Needed: the piece between a robot's lower left door leaf and the block that moves it. Turned over, the same piece serves the upper right leaf. Two a robot, 2,000 a year.

Datum: the robot's middle line on the deck; x right, y forward, z up, door shut.

- Block: level top at z = 20, with M5 threads at (-26.3, 199.6), (-40.0, 177.6) and (-83.3, 200.7).
- Pin heads, 15 mm wide and 4 mm high, stand on it at (-12.9, 170.7) and (-67.7, 186.8).
- The lower cabinet's shelf reaches over the block, with its underside at z = 26.7. The foot and its screw heads must pass under it.
- Leaf: M4 inserts at x = -28 and -92, z = 50 and 130, on the plane y = 222. The leaf must hang on before its screws are tightened, and shift sideways to set its gap.
- Above z = 28, nothing nearer the middle than x = -16, or the open door narrows the cabinet's entrance.
- A guest pulls the leaf forward with 150 N at z = 295.

A level foot and an upright face call for one bend: 4.76 mm 5052-H32, which bends without cracking at a 6 mm inside radius.

The foot lies on the block under three countersunk M5 screws and is cut away round the pin heads. The upright is 100 mm wide, from x = -18 to -118, so it keeps out of the entrance.

Each leaf screw has a keyhole: an 8.4 mm hole passes the head, and a 4.8 mm slot lets the leaf slide 7 mm into place, with 1 mm more to set the gap.

The keyholes are also the weakest section. The pull puts 150 x 245/80 = 459 N on the upper screws, which bends the lower row with 37 N m. About 71 mm of width is left there, so the stress is 137 MPa, under the alloy's typical yield of some 190. A 30 x 64 mm window between the screws saves weight.

CAD program (OpenSCAD, mm):

```openscad
// Left door bracket.

$fn = 96;
eps = 0.01;

LEAF_BOSS_XS = [28, 92];
LEAF_BOSS_RISES = [50, 130];  // from the deck's link side
LEAF_BOSS_Y = 222;
BUSH_FLANGE = 1;
CRANK_AT = [75, 143];
CRANK_L = 68;
CRANK_ANGLE = 156;
GUIDE_LINK_AT = [118, 160];
GUIDE_LINK_L = 57;
GUIDE_LINK_ANGLE = 152;
KEYHOLE_L = 7;  // a leaf hooks onto its bracket; its gap is set shut, and its screws are tightened half open
LINK_T = 6.35;
BRACKET_T = 4.76;
LINK_Z = BUSH_FLANGE;
PIN_L = 13;
PIN_PLAY = 0.3;
PIN_BLOCK_T = PIN_L - BUSH_FLANGE - PIN_PLAY;
PIN_BLOCK_Z = LINK_Z + LINK_T + BUSH_FLANGE;
PIN_BLOCK_HOLES = [[21, 24], [28, -1], [76, 9]];  // along the pins' line from the crank's pin, and forward of it
BRACKET_Z = PIN_BLOCK_Z + PIN_BLOCK_T;
BRACKET_XS = [18, 118];  // with the doors open, the uprights stand outside the cabinet's width
BRACKET_FOOT_X = 8;
PIN_HEAD_D = 15;

function unit(v) = v / norm(v);

// The points of one corner, rounded to radius r.
function corner(before, here, after, r) =
    r == 0 ? [here] :
    let (
        u = unit(before - here),
        v = unit(after - here),
        turn = atan2(u.y * v.x - u.x * v.y, -u * v),
        centre = here + unit(u + v) * r / cos(turn / 2),
        first = atan2(-u.y, -u.x) - 90 * sign(turn),
        steps = ceil($fn * abs(turn) / 360)
    )
    [for (i = [0:steps]) centre + r * [cos(first + turn * i / steps), sin(first + turn * i / steps)]];

// A polygon with a radius for each corner.
module outline(points, radii) {
    n = len(points);
    polygon([for (i = [0:n - 1]) each corner(points[(i + n - 1) % n], points[i], points[(i + 1) % n], radii[i])]);
}

function polar(origin, length, degrees) = origin + length * [cos(degrees), sin(degrees)];

PIN_A = polar(CRANK_AT, CRANK_L, CRANK_ANGLE);
PIN_B = polar(GUIDE_LINK_AT, GUIDE_LINK_L, GUIDE_LINK_ANGLE);
PIN_SLANT = atan2(PIN_B.y - PIN_A.y, PIN_B.x - PIN_A.x);
BRACKET_SCREWS = [for (h = PIN_BLOCK_HOLES) polar(polar(PIN_A, h[0], PIN_SLANT), h[1], PIN_SLANT + 90)];
SCREW_D = 5;
SINK_D = 11.2;  // ISO 10642

// A clearance hole, countersunk from above.
module sunk_hole(point, z) {
    hole = (SCREW_D + 0.5) / 2;
    head = SINK_D / 2;
    translate([point.x, point.y, z])
        rotate_extrude()
            polygon([[0, eps], [0, -10], [hole, -10], [hole, hole - head], [head + eps, eps]]);
}

module keyhole() {
    circle(d = 8.4);
    hull()
        for (x = [-KEYHOLE_L - 1, 0])
            translate([x, 0]) circle(d = 4.8);
}

// Slides onto the pin block round the pins' heads, and rises along the leaf's inside.
module right_door_bracket() {
    bend_r = 6;
    top = LEAF_BOSS_RISES[1] + 12;
    clear = PIN_HEAD_D / 2 + 1;
    x0 = BRACKET_XS[0];
    x1 = BRACKET_XS[1];
    ax = PIN_A.x;
    ay = PIN_A.y;
    bx = PIN_B.x;
    by = PIN_B.y;
    bend_y = LEAF_BOSS_Y - BRACKET_T - bend_r;
    foot = [
        [x0, bend_y], [x0, bend_y - 5], [BRACKET_FOOT_X, bend_y - 10], [BRACKET_FOOT_X, ay + clear],
        [ax + clear, ay + clear], [ax + clear, ay - 7], [bx - clear, by - 12], [bx - clear, by + clear],
        [bx + clear, by + clear], [bx + clear, by - 1], [x1, bend_y - 5], [x1, bend_y]
    ];
    fold = [
        [bend_y - 1, BRACKET_Z], [LEAF_BOSS_Y, BRACKET_Z], [LEAF_BOSS_Y, top],
        [LEAF_BOSS_Y - BRACKET_T, top], [LEAF_BOSS_Y - BRACKET_T, BRACKET_Z + BRACKET_T],
        [bend_y - 1, BRACKET_Z + BRACKET_T]
    ];

    difference() {
        union() {
            translate([x0, 0, 0])
                rotate([90, 0, 90])
                    linear_extrude(x1 - x0)
                        outline(fold, [0, bend_r + BRACKET_T, 0, 0, bend_r, 0]);
            translate([0, 0, BRACKET_Z])
                linear_extrude(BRACKET_T)
                    outline(foot, [0, 4, 4, 4, 6, 4, 4, 6, 6, 2, 4, 0]);
        }
        for (p = BRACKET_SCREWS)
            sunk_hole(p, BRACKET_Z + BRACKET_T);
        translate([0, LEAF_BOSS_Y + eps, 0])
            rotate([90, 0, 0])
                linear_extrude(BRACKET_T + 2 * eps) {
                    for (x = LEAF_BOSS_XS, z = LEAF_BOSS_RISES)
                        translate([x + KEYHOLE_L, z]) keyhole();
                    translate([(x0 + x1) / 2, (LEAF_BOSS_RISES[0] + LEAF_BOSS_RISES[1]) / 2])
                        offset(r = 12) square([30 - 2 * 12, 64 - 2 * 12], center = true);
                }
    }
}

mirror([1, 0, 0]) right_door_bracket();
```
